- Carries drive torque from a gearmotor's steel shaft into a moulded plastic wheel on a robotic mower.
- Datum: the shaft's shoulder, where 12 diameter steps down to 10; distances run outward, in mm.
- Shaft: 10 diameter, 9 across its flat, from 0 to 25; then an M8 thread.
- Wheel: hexagonal hole from its back face at 10.5 to its front face at 26. It is 19.3 across flats at the back, narrows evenly to 19.07 at 23.6, and is 19.2 from there on.
- A nut on a washer, 24 across, draws the wheel on with about 3 kN. The wheel must be held without play, but must not carry all that force.
- The motor's mount ends 3 behind the shoulder.
- Torque: 2.5 N m rated, 5 N m peak, both ways.
- Wet grass and soil.
- 120,000 a year, two to a mower.

At 5 N m the shaft's flat presses hard on a small area. Half its 6 mm width carries the load, with a 2 mm lever: 2,500 N on 3 × 25 mm, or 33 MPa on average. That is too much for plastic over years, but easy for zinc. The hexagon then spreads the same torque over six faces, at about 3 MPa on the wheel.

The hub is 25.8 mm long, and the wheel's front face lies at 26. The nut draws the wheel on by these 0.2 mm and then bears on the hub. With a plain flange it could not, for the wheel, glass-filled PP with an ASA face, is too stiff: even the ring right under the washer needs 3,000 MPa × 133 mm² × 0.2 / 15.5 = 5,100 N to give 0.2 mm. The wheel would carry nearly all of the nut's 3 kN, and would creep and loosen. So the flange's front face lies at 10.2, 0.3 mm short of the wheel, and carries six radial ridges 0.3 mm high, with a 90° edge, from 12 to 16 mm off the axis. They stand opposite the hexagon's sides, clear of the corners of the wheel's hole. They bite at most 0.2 mm into the wheel, at about 24 mm × 0.4 mm × 200 MPa = 1,900 N, and the hub's end takes the rest, 1,100 N or more. The shoulder carries it all: 3,000 N / 38 mm² = 79 MPa. The flange that backs the wheel is 38 mm across and 2.7 mm thick.

Die casting suits 120,000 a year and gives the hexagon without machining, with half a degree of draft. The bore must fit the shaft closely along its whole length, so it is broached to 10.06 mm, and 9.06 mm across the flat.

CAD program (CadQuery, mm):

```python
"""Wheel hub. z runs outward along the axle from the middle of the mower; the shaft's shoulder, the brief's datum, lies at z = 174."""

import math
import cadquery as cq

WHEEL_X = 217
WHEEL_W = 33
DISH = 17
HUB_AF, HUB_FROM = 19, 174
SHAFT_D = 10
SHAFT_FLAT = 9
HUB_SHORT = 0.2
RIDGE_H, RIDGE_FROM, RIDGE_TO = 0.3, 12, 16  # the flange's ridges, which bite into the wheel; from and to, off the axis


def tan(angle):
    return math.tan(math.radians(angle))


def hexagon_d(af):
    """The diameter over the corners of a hexagon af across its flats."""
    return 2 * af / math.sqrt(3)


seat, end = WHEEL_X - WHEEL_W + 0.5, WHEEL_X - DISH - HUB_SHORT
face = seat - RIDGE_H  # the flange's front face; the ridges' edges reach the wheel's back at seat
ridge = [(-0.5, seat - 0.5), (0.5, seat - 0.5), (0, seat)]  # a 90 degree edge, its foot sunk in the flange

# the spigot and the flange, each with 1 degree of draft
back = seat - 3
profile = [
    (0, HUB_FROM),
    (16.4 / 2 - (seat - 1 - HUB_FROM) * tan(1), HUB_FROM),
    (16.4 / 2 - (seat - 1 - back) * tan(1), back),
    (38 / 2, back),
    (38 / 2 - (face - back) * tan(1), face),
    (0, face),
]
hub = cq.Workplane("XZ").polyline(profile).close().revolve(360, (0, 0), (0, 1))

# the hexagon, narrowing outward
af = HUB_AF + 0.2
hexagon = (
    cq.Workplane("XY", origin=(0, 0, face))
    .polygon(6, hexagon_d(af))
    .workplane(offset=end - face)
    .polygon(6, hexagon_d(af - 2 * (end - face) * tan(0.5)))
    .loft(ruled=True)
)
hub = hub.union(hexagon)

# the ridges, one facing each flat of the hexagon
tooth = (
    cq.Workplane("YZ")
    .workplane(offset=RIDGE_FROM)
    .polyline(ridge)
    .close()
    .extrude(RIDGE_TO - RIDGE_FROM)
)
for k in range(6):
    hub = hub.union(tooth.rotate((0, 0, 0), (0, 0, 1), 30 + 60 * k))

# the bore, a round with one flat
bore_r = (SHAFT_D + 0.06) / 2
flat_x = SHAFT_FLAT + 0.06 - bore_r
flat_y = math.sqrt(bore_r**2 - flat_x**2)
bore = (
    cq.Workplane("XY", origin=(0, 0, HUB_FROM))
    .moveTo(flat_x, flat_y)
    .threePointArc((-bore_r, 0), (flat_x, -flat_y))
    .close()
    .extrude(end - HUB_FROM)
)

result = hub.cut(bore)
```
